Cover the outer side of the left knee drive on a gait exoskeleton. Patients and therapists touch it.

Zero is the knee's axis: x forward, y up the thigh, z outward from the leg's middle plane, where an inner half meets yours.
- Fixings: M4 threads in the leg at z 25, at (-2, 38) and (54, 236). M3 tabs join the halves at the rim near (157, 236) and (128, -14).
- Inside: drive forward to x 155, z 29; angle sensor on the axis to z 40; cuff clamp at (0, 140) to z 43.5.
- Passing through: thigh with its lock, rearward at y 189 to 262, z 25, where the lock's knob, 21 mm thick, stands out to z 50 at (0, 220) and is pulled by hand; shank, swinging back 83°, z 17.5; a 12 mm square rod, rearward at y 140, z 28.5; its lever's stem, outward at (0, 140); a bundle of leads at (128, 270), from above.

It bears knocks only. 60 a year.

At 60 a year no mould pays for a shape with openings on several sides, so the cover is printed in PA12 powder, then filled and painted. Printing also leaves its form free: a rounded shell with a 2.5 mm wall that follows the drive closely.

The main body rises to 46 mm. It is higher in two places:
- a round boss to 51 mm over the angle sensor, 8.5 mm clear of it inside; a boss to 46 mm would still leave 3.5 mm, but the main body alone rounds off too low there to cover the sensor;
- a field to 48 mm over the cuff clamp, 2 mm clear.

Over the thigh it drops to a flat at 31 mm.

Two posts, 13 mm thick, stand on the leg and take sunk M4 screws, so none of their heads meets a hand. At (-2, 38) the post breaks out of the boss's rounded edge, 1.9 mm to the side and up to 6 mm above it, and at (54, 236) out of the main body's, some 2 mm above it: a square rim would meet the hand there, so both are rounded by 1 mm. Small bosses at the rim take the M3 screws, whose heads stay outside; button heads stand 2.2 mm proud there. The opening for the thigh reaches z 26 and the one for the shank z 19. The rod has a 19 mm hole, the lever's stem 15 mm, and a collar with a 16 mm bore guides the leads.

Left open, the opening for the shank would crush a finger: the gap between its front edge at x 24 and the driven shank is over 40 mm when the knee is half bent, and closes to 6.5 mm when it is straight; behind, the shank closes on the thigh as the knee bends. So a bellows reaches from the rim of this opening to the shank all round and keeps fingers out. Seven 4.2 mm holes along the rim, some 25 mm apart, take its stiffened hem with push rivets. These have low, round heads and may reach 4 mm behind the wall, as the knee's fork lies 5 mm behind it. The inner half's designer is asked for the same row of holes along his rim.

The bellows is asked of the shank's designer. It is sewn from 0.5 mm rubber-coated cloth, which needs no mould, and zipped up behind, so that it goes on round the shank. Clamped to the shank 90 mm below the axis by a 9 mm band, it must stretch in front from 20 mm to 120 mm as the knee bends: eight pleats, 12 mm deep, hold 192 mm of cloth and fold to 8 mm. Behind, it spans 117 mm when the knee is straight, and must bulge by 5 mm there for the shank's heel. The knee must not be driven without it.

The part in CadQuery (millimetres):

```python
"""Left knee cover. It is drawn with z outward and mirrored last, so the finished part lies at -z."""

import math
import cadquery as cq

UP = cq.Vector(0, 0, 1)
FORE = cq.Vector(1, 0, 0)
CLEAR = {3: 3.4, 4: 4.5, 5: 5.5, 6: 6.6, 8: 9, 10: 11, 12: 13.5}  # ISO 273 medium
TUBE = 35
FORK_W = 50
KNEE_COVER_SCREWS = [(-2, 38), (54, 236)]
SEAM_TABS, TAB_SCREW_AT, TAB_SEAT = [(157, 236), (128, -14)], 7, (-4.5, 0.5)
COVER_WALL, COVER_OUT, COVER_BOSS, COVER_FLAT = 2.5, 46, 51, 31
KNEE_COVER = [(-15, -12), (-3, -54), (40, -73), (94, -59), (135, 0), (160, 97), (165, 192), (146, 262), (98, 291), (52, 270), (26, 222), (21, 150), (18, 90), (4, 36)]
KNEE_FLAT = [(-34, -30, 30), (60, -30, 14), (60, 194, 10), (-34, 194, 10)]
KNEE_BOSS = ((27, -2), 54)
BELLOWS_RIVET = 4.2  # hole for a 4 mm push rivet
BELLOWS_HOLES = [(31, -72, 9, 260), (12, -65, 24, 242), (-6, -50, 24, 215), (-19, -31, 24, 212), (-31, -13, 24, 205), (-34, 10, 24, 180), (-34, 33, 9, 180)]  # x, y, z, and the angle at which the wall faces out there
CUFFS = {"Thigh": (140, 80, 127), "Calf": (-155, 61, 109), "Ankle": (-312, 46, 109)}
CUFF_ROD = 12
ROD_OUT = 11


def polar(radius, angle):
    return cq.Vector(radius * math.cos(math.radians(angle)), radius * math.sin(math.radians(angle)), 0)


def outline(corners):
    """A closed wire through corners (x, y, radius)."""
    wire = cq.Wire.makePolygon([cq.Vector(x, y, 0) for x, y, _ in corners], close=True)
    for x, y, radius in corners:
        corner = min(wire.Vertices(), key=lambda v: (v.Center() - cq.Vector(x, y, 0)).Length)
        wire = wire.fillet2D(radius, [corner])
    return wire


def rect(x0, x1, y0, y1, r):
    return outline([(x0, y0, r), (x1, y0, r), (x1, y1, r), (x0, y1, r)])


def disc(centre, radius):
    return cq.Wire.makeCircle(radius, cq.Vector(*centre, 0), UP)


def block(x0, x1, y0, y1, z0, z1):
    return cq.Workplane("XY").box(x1 - x0, y1 - y0, z1 - z0, centered=False).translate((x0, y0, z0))


def rod(point, way, diameter, length):
    return cq.Workplane(obj=cq.Solid.makeCylinder(diameter / 2, length, point, way))


CROWN = [(0, 0), (0.3, 0.4), (0.55, 2), (0.75, 6), (0.9, 12.5), (1, 22)]  # share of the height, and how far the outline has drawn in there

RIM = cq.Edge.makeSpline([cq.Vector(x, y, 0) for x, y in KNEE_COVER], periodic=True)


def pebble(height, wall=0.0):
    """The flowing body of a shell, lofted over its outline; with wall, the room inside it."""
    spots = [(RIM.positionAt(k / 28), UP.cross(RIM.tangentAt(k / 28))) for k in range(28)]
    sections = []
    for share, inset in CROWN:
        z = share * (height - wall) - (1 if wall and not share else 0)
        inset += wall * (1 - 0.6 * share**4)
        points = [p + inward * inset + cq.Vector(0, 0, z) for p, inward in spots]
        spline = cq.Edge.makeSpline(points, periodic=True, parameters=[float(k) for k in range(29)])
        sections.append(cq.Wire.assembleEdges([spline]))
    return cq.Workplane(obj=cq.Solid.makeLoft(sections))


def raised(wire, height, edge, wall=0.0):
    """A raised field with a rounded edge; with wall, the room under it."""
    start = -1 if wall else 0
    base = wire.offset2D(-wall)[0] if wall else wire
    return (
        cq.Workplane("XY")
        .add(base.translate(cq.Vector(0, 0, start)))
        .toPending()
        .extrude(height - wall - start)
        .faces(">Z")
        .edges()
        .fillet(edge - wall)
    )


def shell(height, fields):
    """A hollow shell with raised fields (wire, height, edge radius)."""
    body = pebble(height)
    for field in fields:
        body = body.union(raised(*field))
    body = body.cut(pebble(height, COVER_WALL))
    for field in fields:
        body = body.cut(raised(*field, COVER_WALL))
    return body


def seam_spots():
    """Where a tab joins the halves of a knee cover: the point on the rim, and the way out of the seam."""
    shares = [min((k / 400 for k in range(400)), key=lambda t: (RIM.positionAt(t) - cq.Vector(*near, 0)).Length) for near in SEAM_TABS]
    return [(RIM.positionAt(t), RIM.tangentAt(t).cross(UP)) for t in shares]


KNEE_INLET = cq.Vector(128, 270, 0)

cuff_y = CUFFS["Thigh"][0]
cover = shell(
    COVER_OUT,
    [
        (outline(KNEE_FLAT), COVER_FLAT, 8),
        (disc(*KNEE_BOSS), COVER_BOSS, 9),
        (rect(-26, 52, cuff_y - 21, cuff_y + 21, 7), COVER_OUT + 2, 5),
    ],
)

# Sunk screw seats that stand on the link.
face = FORK_W / 2
for (x, y), top in zip(KNEE_COVER_SCREWS, [COVER_BOSS - 3, COVER_OUT - 0.5]):
    cover = (
        cover.union(raised(disc((x, y), 6.5), top - face, 1).translate((0, 0, face)))  # its rim breaks out of the shell, and is touched
        .cut(rod(cq.Vector(x, y, face), UP, CLEAR[4], 3))
        .cut(rod(cq.Vector(x, y, face + 3), UP, 8.5, 40))
    )

cover = (
    cover.cut(block(-40, 46, 189, 262, -1, FORK_W / 2 + 1))  # the thigh tube and its lock come out here
    .cut(block(-40, 24, -90, 26, -1, TUBE / 2 + 1.5))  # the shank swings here
    .union(rod(KNEE_INLET + polar(2, 55), polar(1, 55), 23, 12))  # a collar round the leads
    .cut(block(100, 160, 250, 300, -20, 0))
    .cut(rod(KNEE_INLET - polar(15, 55), polar(1, 55), 16, 40))
)

for spot, out in seam_spots():
    inside = spot + UP * TAB_SCREW_AT + out * TAB_SEAT[0]
    cover = cover.union(rod(inside, out, 9, TAB_SEAT[1] - TAB_SEAT[0])).cut(rod(inside, out, CLEAR[3], 10))

cover = cover.cut(rod(cq.Vector(-40, cuff_y, TUBE / 2 + ROD_OUT), FORE, CUFF_ROD + 7, 25))
cover = cover.cut(rod(cq.Vector(0, cuff_y, COVER_FLAT), UP, 15, 20))
for x, y, z, angle in BELLOWS_HOLES:  # the bellows that closes the shank's opening is riveted on here
    cover = cover.cut(rod(cq.Vector(x, y, z) - polar(8, angle), polar(1, angle), BELLOWS_RIVET, 14))

result = cover.mirror("XY")
```
